**Wheel axle of a skid-steered field robot, four each, 160 a year**
- Positions run outward along the axis from the side wall's outer face.
- Two 6005 bearings (25 x 47 x 12) from -2 to 10 and from 30 to 42, with a loose spacer between their inner rings.
- Inboard: a rigid sleeve coupling, bore 14 with a 5 mm keyway, from -58 to -8. The motor's shaft fills it up to -33.5.
- Outboard: a wheel hub with a 25 mm bore from 42 to 78 and an 8 mm keyway; then a 6 mm washer and an M16 lock nut, 20 mm high.
- The tyre's middle lies at 82; its radius is 180.
- Load: 490 N on the wheel, with 343 N sideways at the ground in a turn. Torque 45 N·m at peak.
- Mud and water outside the seal.

One nut should clamp everything. A 30 mm collar at -6 to -2 stops the inner bearing; bearing, spacer, second bearing and hub then stack up against it, and the M16 nut pulls them tight. The 25 mm seat ends at 76, short of the hub's end, so the washer presses on the hub and not on the axle.

The axle is turned from C45, with ground journals and milled keyways, and zinc-plated. Journals are 0.01 over 25 for a press fit; the hub seat is 0.03 under, so the hub comes off.

The bending stress is highest at the start of the hub's keyway: 490 × 0.0295 + 343 × 0.18 = 76 N·m, or 61 MPa. The coupling fixes the inboard end at 14 mm. There 45 N·m gives 95 MPa of shear beside the keyway, which C45 bears. It ends 1 mm short of the motor's shaft.

The model, in CadQuery:

```python
"""Axle."""

import cadquery as cq

WHEEL_REAR = -62
WHEEL_BEARING = (25, 47, 12)
WHEEL_BEARING_ZS = (-2, 30)
HUB_FACE = 80
MOTOR_SHAFT_D = 14
MOTOR_SHAFT_L = 28.5
COUPLING_KEY, HUB_KEY = (5, 5, 22, -20), (8, 7, 20, 62.5)  # DIN 6885: width, height, length, middle
SLIP = 0.03
JOURNAL = 0.01

BEARING_IN, BEARING_OUT = WHEEL_BEARING_ZS
HUB_BACK, COLLAR, AXLE_END = BEARING_OUT + WHEEL_BEARING[2], BEARING_IN - 4, HUB_FACE + 28


def make_key(key, d):
    width, height, length, middle = key
    return (
        cq.Workplane("YZ", origin=(d / 2 - 0.6 * height, 0, middle))
        .slot2D(length, width, 90)
        .extrude(height)
    )


def make_axle():
    d, tail = WHEEL_BEARING[0], WHEEL_REAR + MOTOR_SHAFT_L + 1
    shaft_r = (MOTOR_SHAFT_D - 0.02) / 2
    collar_r = (d + 5) / 2
    journal_r = (d + JOURNAL) / 2
    hub_r = (d - SLIP) / 2
    outline = [
        (0, tail),
        (shaft_r - 0.6, tail),
        (shaft_r, tail + 0.6),
        (shaft_r, COLLAR),
        (collar_r - 0.5, COLLAR),
        (collar_r, COLLAR + 0.5),
        (collar_r, BEARING_IN),
        (journal_r, BEARING_IN),
        (journal_r, HUB_BACK - 0.5),
        (hub_r, HUB_BACK),
        (hub_r, HUB_FACE - 4 - 0.6),
        (hub_r - 0.6, HUB_FACE - 4),
        (8, HUB_FACE - 4),
        (8, AXLE_END - 1.3),
        (8 - 1.3, AXLE_END),
        (0, AXLE_END),
    ]
    return (
        cq.Workplane("XZ")
        .polyline(outline)
        .close()
        .revolve(360, (0, 0, 0), (0, 1, 0))
        .cut(make_key(COUPLING_KEY, MOTOR_SHAFT_D))
        .cut(make_key(HUB_KEY, d))
    )


result = make_axle()
```
